A motor's signal lead ends in a nine-way connector whose fine crimped cores must not feel a 50 N pull or a twist on the cable. Two parts of this kind, 120,000 a year, enclose the joint from both sides. Measured from the shell's front edge along the lead, the connector body is 14 mm square and enters 3 mm; its end has two ears 0.9 mm proud, 1.2 mm thick and 7 mm wide, on opposite sides. The round jacket, 5.5 mm thick and soft, begins about 10 mm in and runs on along the same axis. A latch lever on one side of the connector has to stay free. The connector hangs in a dry cabinet and is fitted by hand with small tools.

Both halves can be the same part if everything repeats after half a turn about the lead. One mould then makes all 120,000. PA6-GF30 is tough enough for a clamp that is handled and dropped.

Each half is 18.5 mm wide and 19 mm long, and slopes from 8.7 mm high over the connector to 5.7 mm over the cable. Slots take the connector's ears, so it can't be drawn out.

The jacket lies in a saddle of 4.9 mm bore, 0.6 mm tighter than itself. Three ribs round it, 0.3 mm high, take the pull, and one along it takes the twist.

The screws sit beside the saddle, 5.7 mm either side, where they squeeze most directly. One side has a round pocket for an M2 head, the other a hexagon for a nut, so each half holds one of both. With seats 3 mm from the split, an M2 x 8 screw passes right through its nut. A notch at the front leaves room under the latch.

The part in CadQuery (millimetres):

```python
"""Plug shell."""

import math

import cadquery as cq

FRAME = 40
M2_CLEAR = 2.2
CAP_DRAFT = 1
ENCODER_CAP = dict(lead=5.5)
ENCODER_PLUG_SIDE = 14
PLUG_EAR, PLUG_EAR_THICK, PLUG_EAR_WIDTH = 0.9, 1.2, 7
SHELL_WIDTH, SHELL_LENGTH, SHELL_HIGH, SHELL_LOW = 18.5, 19, 8.7, 5.7
SHELL_SLOPE, SHELL_WALL, SHELL_DRAFT = (5.7, 11.4), 1.5, 3
SHELL_GRIP, SHELL_NOTCH, SHELL_PLAY = 3, (11.5, 1.6), 0.15  # the plug sits so deep in the shell
SHELL_BITE = 0.6  # the saddle is so much narrower than the jacket, which runs right through it
SHELL_RIBS, SHELL_RIB, SHELL_RIB_HEIGHT = (13, 15, 17), 1.2, 0.3  # ribs round the saddle take a pull, and one along it a twist
SHELL_SCREW_X, SHELL_SCREW_AT, SHELL_SEAT, SHELL_HEAD_D, SHELL_NUT_AF = 5.7, 15, 3, 4.3, 4.2


def shell_block(wall=0):
    """Half of the plug's clamp shell, or its room: z = 0 is the split, and the lead leaves toward -y."""
    high, low, (start, end) = SHELL_HIGH - wall, SHELL_LOW - wall, SHELL_SLOPE
    length, width, draft = (end, ENCODER_PLUG_SIDE + 3 * SHELL_PLAY, CAP_DRAFT) if wall else (SHELL_LENGTH, SHELL_WIDTH, SHELL_DRAFT)
    outline = cq.Sketch().rect(width, length + wall).vertices().fillet(0.5)
    slope = (
        cq.Workplane("YZ")
        .polyline([(wall / 2 - start, high), (-FRAME, high), (-FRAME, low), (wall / 2 - end, low)])
        .close()
        .extrude(SHELL_WIDTH, both=True)
    )
    return (
        cq.Workplane("XY", origin=(0, (wall - length) / 2, 0))
        .placeSketch(outline)
        .extrude(high, taper=draft)
        .cut(slope)
    )


def nut_outline(across_flats):
    """Corners of the nut's hexagon, with two flats facing along x."""
    radius = across_flats / 2 / math.cos(math.radians(30))
    return [(radius * math.cos(math.radians(a)), radius * math.sin(math.radians(a))) for a in range(30, 390, 60)]


def shell_outside():
    """The shell's skin, with the pockets of screw head and nut and the notch under the latch."""
    depth = SHELL_LOW - SHELL_SEAT
    widening = 2 * depth * math.tan(math.radians(CAP_DRAFT))
    head = (
        cq.Workplane("XY", origin=(SHELL_SCREW_X, -SHELL_SCREW_AT, SHELL_SEAT))
        .circle(SHELL_HEAD_D / 2)
        .workplane(offset=depth)
        .circle((SHELL_HEAD_D + widening) / 2)
        .loft(ruled=True)
    )
    nut = (
        cq.Workplane("XY", origin=(-SHELL_SCREW_X, -SHELL_SCREW_AT, SHELL_SEAT))
        .polyline(nut_outline(SHELL_NUT_AF))
        .close()
        .workplane(offset=depth)
        .polyline(nut_outline(SHELL_NUT_AF + widening))
        .close()
        .loft(ruled=True)
    )
    notch = cq.Workplane("XY", origin=(0, 0, SHELL_HIGH)).box(SHELL_NOTCH[0], 2 * SHELL_NOTCH[1], 2 * SHELL_WALL)
    return shell_block().cut(head).cut(nut).cut(notch)


def shell_saddle():
    """The room that the ribbed saddle leaves the jacket."""
    bore = (ENCODER_CAP["lead"] - SHELL_BITE) / 2
    rib = [(bore, SHELL_RIB / 2), (bore - SHELL_RIB_HEIGHT, SHELL_RIB / 4), (bore - SHELL_RIB_HEIGHT, -SHELL_RIB / 4), (bore, -SHELL_RIB / 2)]
    profile = [(0, 0), (bore, 0), *[(r, y - at) for at in SHELL_RIBS for r, y in rib], (bore, -SHELL_LENGTH), (0, -SHELL_LENGTH)]
    room = cq.Workplane("XY").polyline(profile).close().revolve(360, (0, 0, 0), (0, 1, 0))

    bottom = bore - 1.5 * SHELL_RIB_HEIGHT
    top = bottom + 2 * SHELL_RIB_HEIGHT
    wide = SHELL_RIB / 2
    narrow = wide - 2 * SHELL_RIB_HEIGHT / math.tan(math.radians(60))
    long_rib = (
        cq.Workplane("XZ")
        .polyline([(-narrow, bottom), (narrow, bottom), (wide, top), (-wide, top)])
        .close()
        .extrude(SHELL_LENGTH)
    )
    return room.cut(long_rib)


saddle = shell_saddle()
# slots for the plug's ears
slots = (
    cq.Workplane("XY", origin=(0, PLUG_EAR_THICK / 2 - SHELL_GRIP, 0))
    .rect(ENCODER_PLUG_SIDE + 2 * (PLUG_EAR + SHELL_PLAY), PLUG_EAR_THICK + 2 * SHELL_PLAY)
    .extrude(PLUG_EAR_WIDTH / 2 + SHELL_PLAY, taper=CAP_DRAFT)
)
screws = (
    cq.Workplane("XY")
    .pushPoints([(side * SHELL_SCREW_X, -SHELL_SCREW_AT) for side in (-1, 1)])
    .circle(M2_CLEAR / 2)
    .extrude(SHELL_HIGH)
)
shell = shell_outside().cut(shell_block(SHELL_WALL)).cut(slots).cut(saddle).cut(screws)

result = shell
```
